Design the lower half of the rain housing round a drone's centre frame. Datum: frame centre, in the plane of the arm axes; x forward, z up.

- Frame plate: 464 x 240 mm, underside at z -24.5, M3 nuts at (±222, ±28) and (±92, ±111).
- Upper half: meets yours at z 0, outline 472 x 248 mm, wall 2 mm.
- Arm tubes: 40 mm, every 60 degrees from 30. Locking collars come in to radius 281. Separate fairings cover the two side tubes from radius 158.3.
- Leg brackets: 22 mm wide, leaving through the sides at x ±132, from z -22.5 up.
- Equipment hangs from the plate within x ±212, y ±106. Screw heads beyond that stand up to 4 mm below the plate.
- Batteries slide in endwise with their tops at z -32. Each has a rib on top, 6 wide and 4 high, at y -8 in front and +8 behind.

Rain, propeller wash, -10 to 35 °C. 60 a year, no tooling budget.

Sixty a year with no tooling money means printing. PA12 powder needs no supports inside the hollow arm roots, and paint seals it. The wall is 2 mm, to match the upper half.

The belly is open over 428 x 214 mm, which clears the hanging equipment and leaves a rim for the eight screws. Pads on that rim reach up to the plate. Nylon grows more than aluminium: over 222 mm and 45 K the difference is about 0.8 mm. The screw holes are therefore slots that point at the centre, with 1.1 mm of travel each way at the far screws.

Four roots taper out to radius 280 and close round the tubes with 0.25 mm of play. The side roots stop at 158 mm, where the fairings take over. Windows 23 mm wide pass the leg brackets.

Each of the four long roots starts at radius 200, where its inner end stands out past the side wall. Hollow from there on, it would leave a gap 10 mm wide and 19 mm high beside the leg and let rain in. The hollow therefore starts at radius 202, so that a 2 mm wall closes the end. The upper half needs the same wall above the seam, and its designer is asked for it.

A lip 1.1 mm thick stands 2 mm up inside the upper half, so water running down the seam stays outside. A notch 8 mm wide at each end passes the battery's rib.

The part in CadQuery (millimetres):

```python
"""Lower housing."""

import math
import cadquery as cq

ARM_ANGLES = (30, 90, 150, 210, 270, 330)
SIDE_ARMS = (90, 270)
CLEAR = {3: 3.4, 4: 4.5, 5: 5.5}
BLOCK = 45
PLATE_T = 2
PLATE_IN = BLOCK / 2
PLATE_OUT = PLATE_IN + PLATE_T
BODY_L, BODY_W, BODY_H, BODY_CORNER, BODY_EDGE, BODY_WALL = 472, 248, 62, 40, 10, 2
BODY_TOP = BODY_H / 2
ROOT_END, FAIRING_R = 280, 158
SIDE_ROOT = [(105, 44, 29.5), (135, 36, 28.5), (180, 30.5, 27), (230, 26.5, 25), (ROOT_END, 23.6, 23.4)]  # radius, half width, half height
CORNER_ROOT = [(200, 40, 29.5), (230, 33, 28.3), (255, 27.5, 26), (ROOT_END, 23.6, 23.4)]
BELLY_OPENING = (428, 214, 12)
HOUSING_SCREWS = [(sx * x, sy * y) for x, y in ((222, 28), (92, 111)) for sx in (1, -1) for sy in (1, -1)]
SCREW_WELL = 2
HOUSING_GIVE = 0.01  # of a screw's distance from the middle: the printed housing grows and shrinks on its plates
LIP_PLAY, LIP_T, LIP_H = 0.4, 1.1, 2  # each lower shell stands up inside its upper one against rain
STUB_D = 40
LEG_X = 132
BRACKET_W = 22
PACK_TOP = -32
KEY_Y = -8
KEY_W = 6
KEY_H = 4
UP = (True, True, False)


def both_ends(points):
    return [*points, *[(-x, -y) for x, y in points]]


def root_cone(side, wall):
    """The tapered root of an arm, along x; with a wall, the room inside it."""
    sections = [
        cq.Workplane("YZ", origin=(radius - 2 * wall * (radius == ROOT_END), 0, 0))
        .ellipse(high - wall, wide - wall, rotation_angle=90)
        .val()
        for radius, wide, high in (SIDE_ROOT if side else CORNER_ROOT)
    ]
    cone = cq.Workplane(obj=cq.Solid.makeLoft(sections))
    if wall and not side:
        # leaves a wall across the inner end, which stands out past the body's side
        cone = cone.cut(cq.Workplane().box(CORNER_ROOT[0][0] + wall, 100, 100, centered=(False, True, True)))
    return cone


def body_skin(wall):
    skin = (
        cq.Workplane()
        .box(BODY_L - 2 * wall, BODY_W - 2 * wall, BODY_H - 2 * wall)
        .edges("|Z")
        .fillet(BODY_CORNER - wall)
        .faces("|Z")
        .edges()
        .fillet(BODY_EDGE - wall)
    )
    for angle in ARM_ANGLES:
        skin = skin.union(root_cone(angle in SIDE_ARMS, wall).rotate((0, 0, 0), (0, 0, 1), angle))
    return skin


def housing_openings():
    openings = cq.Workplane().pushPoints([(0, FAIRING_R + 100), (0, -FAIRING_R - 100)]).box(120, 200, 100)
    stub = cq.Workplane("ZY", origin=(ROOT_END, 0, 0)).circle(STUB_D / 2 + 0.25).extrude(20, both=True)
    for angle in ARM_ANGLES:
        openings = openings.union(stub.rotate((0, 0, 0), (0, 0, 1), angle))
    windows = (
        cq.Workplane(origin=(0, 0, -PLATE_IN - 0.5))
        .rarray(2 * LEG_X, BODY_W, 2, 2)
        .box(BRACKET_W + 1, 12, 32, centered=UP)  # windows for the leg brackets
    )
    return openings.union(windows)


def seam_slab(wall, bottom, height):
    """The body's outline at the seam, less a wall, as an upright slab."""
    outline = body_skin(wall).val().intersect(cq.Face.makePlane(600, 600))
    faces = [face.moved(cq.Location((0, 0, bottom))) for face in outline.Faces()]
    return cq.Workplane().newObject(faces).extrude(height)


def seam_lip(wall):
    """The lip of a lower shell whose seam lies at z = 0."""
    root = seam_slab(wall / 2, -LIP_PLAY - LIP_H, LIP_H)
    outside = seam_slab(wall + LIP_PLAY, -LIP_PLAY, LIP_H + LIP_PLAY)
    inside = seam_slab(wall + LIP_PLAY + LIP_T, -2 * LIP_H, 4 * LIP_H)
    return root.union(outside).cut(inside)


def radial_slots(points, width, z, height):
    """Slots from height z that point at the housing's middle, and so keep it centred as it grows."""
    slots = cq.Workplane(origin=(0, 0, z))
    for x, y in points:
        slots = slots.pushPoints([(x, y)]).slot2D(
            HOUSING_GIVE * math.hypot(x, y) + width, width, math.degrees(math.atan2(y, x))
        )
    return slots.extrude(height)


openings = housing_openings()

belly = (
    cq.Workplane(origin=(0, 0, -BODY_TOP))
    .box(BELLY_OPENING[0], BELLY_OPENING[1], 2 * (BODY_WALL + 1.5))
    .edges("|Z")
    .fillet(BELLY_OPENING[2])
)

housing = (
    body_skin(0)
    .cut(body_skin(BODY_WALL))
    .cut(openings)
    .cut(cq.Workplane().box(700, 700, BODY_H, centered=UP))
    .cut(belly)
    .union(radial_slots(HOUSING_SCREWS, 9.6, -PLATE_OUT, -(BODY_TOP - PLATE_OUT - 0.5)))
    .cut(radial_slots(HOUSING_SCREWS, CLEAR[3], -BODY_TOP, 10))
    .cut(radial_slots(HOUSING_SCREWS, 6.4, -BODY_TOP, SCREW_WELL))
)

lip = (
    seam_lip(BODY_WALL)
    .cut(openings)
    .intersect(cq.Workplane().circle(ROOT_END - 20).extrude(BODY_H / 2, both=True))
)

keys = (
    cq.Workplane(origin=(0, 0, PACK_TOP))
    .pushPoints(both_ends([(BODY_L / 2, KEY_Y)]))
    .box(60, KEY_W + 2, KEY_H + 0.6, centered=UP)  # slots for the packs' keys
)

result = housing.union(lip).cut(keys)
```
